This is the output of a small linear servo: a screw drives it and it pulls a wire pushrod. Heights are from the screw's axis, lengths from the part's middle, positive toward the tail; mm.

- Screw: M1 × 0.25 right-hand, stainless, greased, entering from the gear end.
- Channel: open below, at least 2.68 wide, roof at 1.0. Above it a slot 1.0 wide and 14.2 long, through to 1.5. The part enters from below.
- Stroke 9.1, with at least 0.5 to coast at each end.
- Pushrod: 0.4 wire, running tailward over a housing 2.0 high, with a choice of positions.
- Underneath, at −1.5, it carries a contact spring 0.05 thick and 2.1 wide. The spring has a 1.25 × 0.45 hole centred at +1.15 and its heel at +1.65, and must stay square within 1°.
- Stall load 4.6 N at the pushrod. Damp air.
- 50,000 a year.

Acetal slides well on greased steel and keeps its size in damp, which matters for a thread this fine. The body is moulded, then the thread is tapped. A 1.25 mm countersink at the gear end leads the screw in.

The slot allows 14.2 − 9.1 − 2 × 0.5 = 4.1 mm of length. I use 3.9 mm, a long nut against the pushrod's tilting pull. The nut is 2.4 mm wide and clears the channel. The 0.8 mm fin has 0.1 mm each side in the slot and stops the nut from turning.

Three 0.5 mm holes at 1.1 mm pitch sit 2.25 mm up, so the wire's underside, at about 2.05 mm, just clears the housing. The wire presses with 4.6/(0.4 × 0.8) = 14 MPa at stall.

A flat 1.2 × 0.4 mm stud, staked to a wider head, holds the contact spring. A fence 0.25 mm high behind its heel helps to keep it square.

CAD program (FreeCAD, mm):

```python
"""Slider."""

import FreeCAD as App
import Part
from FreeCAD import Vector

LEAD_IN = 0.1
SLIDER_L = 3.9
CORNER_R = 0.3
THREAD_D = 1.0
NUT_W, NUT_BOTTOM, NUT_TOP, NUT_MOUTH_D = 2.4, -1.5, 0.8, 1.25
FIN_W, FIN_TOP, FIN_R = 0.8, 3.0, 0.7
LINK_D, LINK_PITCH, LINK_H = 0.5, 1.1, 2.25  # three holes for a wire pushrod
STUD_Y = 1.15
STUD_W = 1.2
STUD_T = 0.4
STUD_HEAD_LAP, STUD_HEAD_H = 0.2, 0.2
FENCE_T, FENCE_H = 0.3, 0.25
WIPER_T = 0.05
WIPER_W = 2.1
WIPER_HEEL_Y = SLIDER_L / 2 - FENCE_T


def box_from_base(length, width, height, x, y, z):
    """A box centred on (x, y) that stands on z."""
    return Part.makeBox(length, width, height, Vector(x - length / 2, y - width / 2, z))


def edges_at(shape, length, z):
    """The edges of this length with their middle at height z."""
    return [e for e in shape.Edges
            if abs(e.Length - length) < 1e-5 and abs(e.CenterOfMass.z - z) < 1e-5]


def slider_body():
    """Nut and fin in one; the fin's three holes take the pushrod."""
    nut = box_from_base(NUT_W, SLIDER_L, NUT_TOP - NUT_BOTTOM, 0, 0, NUT_BOTTOM)
    nut = nut.makeFillet(CORNER_R, edges_at(nut, SLIDER_L, NUT_TOP))
    nut = nut.makeFillet(LEAD_IN, edges_at(nut, SLIDER_L, NUT_BOTTOM))

    fin = box_from_base(FIN_W, SLIDER_L, FIN_TOP, 0, 0, 0)
    fin = fin.makeFillet(FIN_R, edges_at(fin, FIN_W, FIN_TOP))
    for y in (-LINK_PITCH, 0, LINK_PITCH):
        fin = fin.cut(Part.makeCylinder(LINK_D / 2, 2 * FIN_W, Vector(-FIN_W, y, LINK_H), Vector(1, 0, 0)))

    fence = box_from_base(WIPER_W, FENCE_T, FENCE_H + CORNER_R,
                          0, WIPER_HEEL_Y + FENCE_T / 2, NUT_BOTTOM - FENCE_H)
    body = nut.multiFuse([fin, fence]).removeSplitter()

    mouth = Vector(0, -SLIDER_L / 2, 0)
    along = Vector(0, 1, 0)
    body = body.cut(Part.makeCylinder(THREAD_D / 2, 2 * SLIDER_L, mouth, along))
    # 90 degree countersink
    return body.cut(Part.makeCone(NUT_MOUTH_D / 2, 0, NUT_MOUTH_D / 2, mouth, along))


stud = box_from_base(STUD_W, STUD_T, WIPER_T, 0, STUD_Y, NUT_BOTTOM - WIPER_T)
head_z = NUT_BOTTOM - WIPER_T - STUD_HEAD_H
head = box_from_base(STUD_W + 2 * STUD_HEAD_LAP, STUD_T + 2 * STUD_HEAD_LAP, STUD_HEAD_H,
                     0, STUD_Y, head_z)
head = head.makeFillet(STUD_HEAD_LAP, edges_at(head, STUD_HEAD_H, head_z + STUD_HEAD_H / 2))

result = slider_body().multiFuse([stud, head]).removeSplitter()
Part.show(result)
```
